The vertical thruster of an underwater vehicle draws and blows water through the top of the hull. We need the hood over it: open to water, closed to large objects, and removable by hand.

Datum: the thruster's axis at the top of the hull's coaming; angles from aft.
- The coaming is 824 mm across outside. The deck lies 68 mm below the datum at 467 mm radius.
- Three struts end 87 mm above the datum, with M6 threads at 288 mm radius, at 60, 180 and 300 degrees.
- Six plunger latches, at 30 degrees and every 60, have 10 mm pins that reach 40 mm from their seats. The pins slope 28 degrees down inward and meet the coaming 15 mm below its top. Two M4 screws hold each latch, 22 mm apart and 42 mm up the slope from its pin.
- Keep clear of a 66 mm post 503 mm aft, an eye bolt 510 mm forward, and two 96 mm deck plugs 112 mm forward and 470 mm to each side.

The duct below is 400 mm across; thrust is 290 N. Salt water, four a year.

A round hood at four a year is spun from 4 mm 5052 sheet over a simple former, then milled.

- **Shape:** the side leans 28 degrees, so the latch pins pass square through it. The top is 770 mm across at its corner, and the inside bend is 10 mm.
- **Height:** the top rests on the three struts. At 157 mm high overall, the rim's inner edge stays about 1.7 mm above a true deck, so it does not rest there. A high spot on the deck must be dressed.
- **Water:** seven 105 mm holes, one central and six on a 456 mm circle, give 606 cm², 48 per cent of the duct's area. That costs some thrust; larger holes would let larger objects in.
- **Clearances:** 150 mm round cuts leave 27 mm round each deck plug. Notches 76 mm wide clear the post and the eye bolt.
- **Fixing:** 6.6 mm holes over the struts take hand screws. Each latch has an 11 mm pin hole and two M4 threads in the wall.

The part in CadQuery (millimetres):

```python
"""Turret. Its origin is the middle of the top, 91 mm above the coaming's top; x points aft. TURRET_Z and TOGGLE_Z are heights from a plane 407 mm below the coaming's top."""

import math
import cadquery as cq

CLEAR = {3: 3.4, 4: 4.5, 5: 5.5, 6: 6.6, 8: 9, 10: 11, 12: 13.5, 16: 17.5, 20: 21, 24: 25, 30: 31}


def sin(a):
    return math.sin(math.radians(a))


def cos(a):
    return math.cos(math.radians(a))


def tan(a):
    return math.tan(math.radians(a))


def circle(r, count, start=0):
    """Evenly spaced points on a pitch circle."""
    return [(r * cos(start + 360 * k / count), r * sin(start + 360 * k / count)) for k in range(count)]


def radial(azimuth, r, z=0, rise=0):
    """A plane at radius r that looks outward, and upward by rise; its x runs round the axis."""
    return cq.Plane(
        origin=(r * cos(azimuth), r * sin(azimuth), z),
        xDir=(-sin(azimuth), cos(azimuth), 0),
        normal=(cos(azimuth) * cos(rise), sin(azimuth) * cos(rise), sin(rise)),
    )


PLUGS = [(-112, -470), (-112, 470)]
TURRET_Z, TURRET_H, TURRET_R, TURRET_A, TURRET_T, TURRET_BEND = 498, 155, 385, 28, 4, 10  # top, height, top radius, lean of the side
TOGGLE_A, TOGGLE_Z, TOGGLE_PIN, TOGGLE_SCREWS = range(30, 360, 60), 420, (0, -18), [(-11, 24), (11, 24)]  # the turret's latches


def turret_side(azimuth, base=0):
    """The turret's outside at a latch."""
    return radial(azimuth, TURRET_R + (TURRET_Z - TOGGLE_Z) * tan(TURRET_A), TOGGLE_Z - base, TURRET_A)


TURRET_HOLE, TURRET_HOLES = 105, [(0, 0), *circle(228, 6, 30)]
STRUT_A = (60, 180, 300)
WING_R = 288
ARCH_D = 150  # side arches, over the deck plugs
NOTCH_W, NOTCHES = 76, [(0, 416, 30), (180, 436, 15)]  # at the stern unit's post and round the fore eye bolt: azimuth, radius, corner


def turret_cutouts():
    """The arches and notches, cut straight down."""
    depth = TURRET_H + 10
    cutouts = cq.Workplane("XY").pushPoints(PLUGS).circle(ARCH_D / 2).extrude(-depth)
    for a, r, corner in NOTCHES:
        notch = (
            cq.Workplane("XY")
            .center((r + 490) / 2, 0)
            .rect(490 - r, NOTCH_W)
            .extrude(-depth)
            .edges("|Z and <X")
            .fillet(corner)
            .rotate((0, 0, 0), (0, 0, 1), a)
        )
        cutouts = cutouts.add(notch)
    return cutouts.combine()


rim, corner = (TURRET_R + TURRET_H * tan(TURRET_A), -TURRET_H), TURRET_R - TURRET_T * tan(45 - TURRET_A / 2)
turret = (
    cq.Workplane("XZ")
    .polyline([
        (0, 0),
        (TURRET_R, 0),
        rim,
        (rim[0] - TURRET_T * cos(TURRET_A), rim[1] - TURRET_T * sin(TURRET_A)),
        (corner, -TURRET_T),
        (0, -TURRET_T),
    ])
    .close()
    .revolve(360, (0, 0), (0, 1))
    .edges(cq.selectors.RadiusNthSelector(0))
    .fillet(TURRET_BEND)
    .faces(">Z")
    .edges()
    .fillet(TURRET_BEND + TURRET_T)
)
turret = turret.cut(turret_cutouts())

turret = turret.cut(cq.Workplane("XY").pushPoints(TURRET_HOLES).circle(TURRET_HOLE / 2).extrude(-10))
turret = turret.cut(cq.Workplane("XY").pushPoints(circle(WING_R, 3, STRUT_A[0])).circle(CLEAR[6] / 2).extrude(-10))
for a in TOGGLE_A:
    side = cq.Workplane(turret_side(a, TURRET_Z)).workplane(offset=3)
    turret = turret.cut(side.pushPoints(TOGGLE_SCREWS).circle(4 / 2).extrude(-11, combine=False))
    side = cq.Workplane(turret_side(a, TURRET_Z)).workplane(offset=3)
    turret = turret.cut(side.pushPoints([TOGGLE_PIN]).circle(11 / 2).extrude(-11, combine=False))

result = turret
```
